In a hard landing, each leg of a drone pulls on the side of its battery box through one M5 screw, with about 660 N. The side is only 1.5 mm sheet, and this part spreads the pull on its inner face. The screw sits 18.3 mm up from the side's foot, where a bend ends 4.3 mm up. Along the box, the nearest nut begins 41 mm from the screw. The screw is 16 mm long and goes on through the sheet into a thread 12 mm deep. 240 are needed a year.

A bare screw head would dish the thin sheet, so a stiff plate goes under it. The best place to take the pull is the folded foot of the side. The plate is therefore 27 mm high: its lower edge comes within 0.5 mm of the bend. Along the box it is 60 mm long, which stays 11 mm clear of the nut.

It is 4 mm thick. If the whole 660 N were carried at its two ends, the section through the hole would see 660 x 60 / 4 / 57.3 = 173 MPa, which 6061-T6 aluminium bears. With 4 mm of plate and 1.5 mm of sheet, 10.5 mm of the screw is left for the thread.

A flat shape with one 5.5 mm hole and 3 mm corners is laser cut and needs no tool.

The part in build123d (millimetres):

```python
"""Stay spreader."""

from build123d import *

CLEAR = {3: 3.4, 4: 4.5, 5: 5.5, 6: 6.6}
SPREADER = (27, 60, 4)                                  # leads the leg's pull into the side's foot
DOWN = (Align.CENTER, Align.CENTER, Align.MAX)


def holes(places, d, depth):
    with Locations(*places):
        Cylinder(d / 2, depth, align=DOWN, mode=Mode.SUBTRACT)


def on(z, spots):
    return [Pos(x, y, z) for x, y in spots]


with BuildPart() as spreader:
    with BuildSketch():
        RectangleRounded(*SPREADER[:2], 3)
    extrude(amount=SPREADER[2])
    holes(on(SPREADER[2], [(0, 0)]), CLEAR[5], SPREADER[2])

result = spreader.part
```
